- Supports the free ends of three planet pins in a 5:1 gear stage and ties the carrier's three posts together.
- Datum: the posts' end face; distances run away from the planets.
- Pins: 4 m6 with ends chamfered 0.5 mm, at radius 13.5 mm, at 0°, 120° and 240°, standing 1.9 mm out of that face. They must not creep out lengthwise.
- Posts: M3 threads at radius 14 mm, at 60°, 180° and 300°; outer radius 18 mm.
- 10 mm thrust washers round the pins lean on the plate.
- A 16.5 mm shaft turns through the middle at 3,000 rpm.
- On assembly the plate passes ring-gear teeth 42 mm across. Fixed parts begin at 3.1 mm.
- Output torque 17 N·m peak, so 420 N on each pin, half of it here.
- Greased; 3,000 a year.

Only 3.1 mm is free, so the plate is 2.5 mm thick and runs 0.6 mm clear of the fixed parts. Nothing may stand proud, so the M3 screws are countersunk flush.

Each pin hole is reamed to 4.01 mm, a push fit, and stops 2 mm deep. The 0.5 mm floor keeps the pin from creeping out, and a 2.5 mm hole through it lets a punch push the pin back. A 0.2 mm lead-in helps three pins enter at once.

At peak a pin presses with 210 N on 4 × 1.2 mm between the chamfers, 44 MPa. The three screws pass that on to the posts, about 200 N each, by friction and by their cones.

The outside is 36 mm, flush with the posts and well inside the ring gear's 42. The 19.5 mm bore leaves 1.5 mm round the shaft. It is turned from 42CrMo4 tube, then drilled and reamed.

The model, in CadQuery:

```python
"""Carrier plate. Its outer face, with the screws' heads, lies on z = 0; the face on the posts is at z = 2.5, and +Z points to the planets."""

from math import cos, radians, sin
import cadquery as cq

EDGE = 0.3  # broken edges
CLEARANCE = {2: 2.2, 2.5: 2.8, 3: 3.4, 4: 4.5, 5: 5.5}
MODULE = 0.6
SUN_TEETH = 18
PLANET_TEETH = 27
ORBIT = MODULE * (SUN_TEETH + PLANET_TEETH) / 2
PLANET_ANGLES = (0, 120, 240)
PIN_D = 4
PLATE_HOLE_D, PLATE_HOLE_L, PLATE_LEAD, KNOCK_OUT_D = 4.01, 2, 0.2, 2.5  # a push fit, and blind, so that a pin can't wander
CARRIER_D = 36
CARRIER_BORE = 19.5
CARRIER_PLATE_T = 2.5
CARRIER_SCREW_R = 14


def polar(r, angle):
    return r * cos(radians(angle)), r * sin(radians(angle))


PLANETS = [polar(ORBIT, a) for a in PLANET_ANGLES]
CARRIER_SCREWS = [polar(CARRIER_SCREW_R, a + 60) for a in PLANET_ANGLES]

PLATE_SINK_D = 6.72  # ISO 10642 M3

plate = (
    cq.Workplane("XY")
    .circle(CARRIER_D / 2)
    .circle(CARRIER_BORE / 2)
    .extrude(CARRIER_PLATE_T)
    .edges("%CIRCLE")
    .chamfer(EDGE)
)
plate = (
    plate.faces(">Z")
    .workplane(origin=(0, 0, 0))
    .pushPoints(PLANETS)
    .hole(KNOCK_OUT_D)
    .pushPoints(PLANETS)
    .cskHole(PLATE_HOLE_D, PIN_D + 2 * PLATE_LEAD, 90, PLATE_HOLE_L)
)
plate = (
    plate.faces("<Z")
    .workplane(origin=(0, 0, 0))
    .pushPoints([(x, -y) for x, y in CARRIER_SCREWS])
    .cskHole(CLEARANCE[3], PLATE_SINK_D, 90)
)

result = plate
```
